Users of a benchtop chiller set the temperature by turning a rotary encoder, and press it to select. Design what their fingers hold. Heights are from the panel's steel face.
- The encoder's shaft is 6 mm across, with a flat 1.5 mm from its axis, and ends 14.5 mm up.
- A bought spring clip grips the last 9 mm of the shaft. It measures 6.6 mm outside, with its flat 1.8 mm from the axis and two barbs that measure 7.1 mm across, and must stay fast in this part.
- Pressing moves the shaft in by 0.5 mm. The panel's film is 0.5 mm thick and must not be touched.
- A key and a display window begin 26 mm from the axis, and fingers need room beside them.
- It must turn easily with damp hands and feel solid.
- Make 3,000 a year.

Fingers need something to grip, but the key and the window are only 26 mm from the axis. A diameter of 30 mm leaves them 11 mm clear. Fourteen shallow flutes give grip to damp fingers.

I mould it in ABS as a hollow shell. The rim is about 2.3 mm thick and the top 2 mm, so it cools evenly. The outside narrows from 30 to 27 mm over its 21 mm height, and the flutes run out through the top, so the mould opens without slides.

The central boss has a bore that narrows from 6.8 to 6.55 mm. It squeezes the 6.6 mm clip at the deep end, the clip's barbs bite about 0.2 mm into each side and keep it in, and a flat in the bore carries the torque. A step 12.5 mm deep rests on the shaft's end. That sets the rim 2 mm above the steel, so 1 mm still separates it from the film when it is pressed. Above the step the boss stays hollow, because a solid plug there would sink the top.

The part in OpenSCAD (millimetres):

```openscad
// Knob. z = 0 is its open rim, KNOB_GAP above the panel's steel face; SHAFT_END is measured from the steel.

$fn = 96;

eps = 0.01;
KNOB_D = 30;
KNOB_H = 21;
KNOB_GAP = 2;
FLUTES = 14;
SHAFT_END = 14.5;
CLIP_L = 9;

top = KNOB_D - 3;
bore = SHAFT_END - KNOB_GAP;
roof = KNOB_H - 2;

// A profile from its (diameter, z) corners.
module profile(corners) {
    polygon([for (c = corners) [c[0] / 2, c[1]]]);
}

// Rounds the outer corners of a profile.
module blend(r) {
    offset(r = r) offset(delta = -r) children();
}

// The sides run on below z = 0, so that only the top edge is rounded.
module body() {
    rotate_extrude()
        intersection() {
            blend(2.5)
                profile([
                    [-(2 * KNOB_D - top), -KNOB_H], [2 * KNOB_D - top, -KNOB_H],
                    [top, KNOB_H], [-top, KNOB_H]
                ]);
            square([KNOB_D, KNOB_H + 1]);
        }
}

module flutes() {
    for (i = [0 : FLUTES - 1])
        rotate([0, 0, i * 360 / FLUTES])
            translate([KNOB_D / 2 + 1.2, 0, 4])
                rotate([0, -3.5, 0])
                    cylinder(r = 2.2, h = KNOB_H);
}

// The ring-shaped hollow; its sides run on below the open end.
module hollow() {
    inner = [9.4, 9.8];                   // diameters at z = 0 and at the roof
    outer = [KNOB_D - 4.6, top - 4.4];
    rotate_extrude()
        blend(0.6)
            profile([
                [2 * inner[0] - inner[1], -roof], [2 * outer[0] - outer[1], -roof],
                [outer[1], roof], [inner[1], roof]
            ]);
}

module shaft_hole() {
    rotate_extrude()
        profile([
            [0, -eps], [6.8, -eps], [6.8, 0], [6.55, bore],
            [5.4, bore], [5.2, roof], [0, roof]
        ]);
}

// the flat
module flat() {
    rotate([90, 0, 0])
        linear_extrude(6, center = true)
            polygon([
                [1.85, bore - CLIP_L], [3.4, bore - CLIP_L],
                [3.4, KNOB_H - 1], [1.65, KNOB_H - 1]
            ]);
}

union() {
    difference() {
        body();
        flutes();
        hollow();
        shaft_hole();
    }
    flat();
}
```
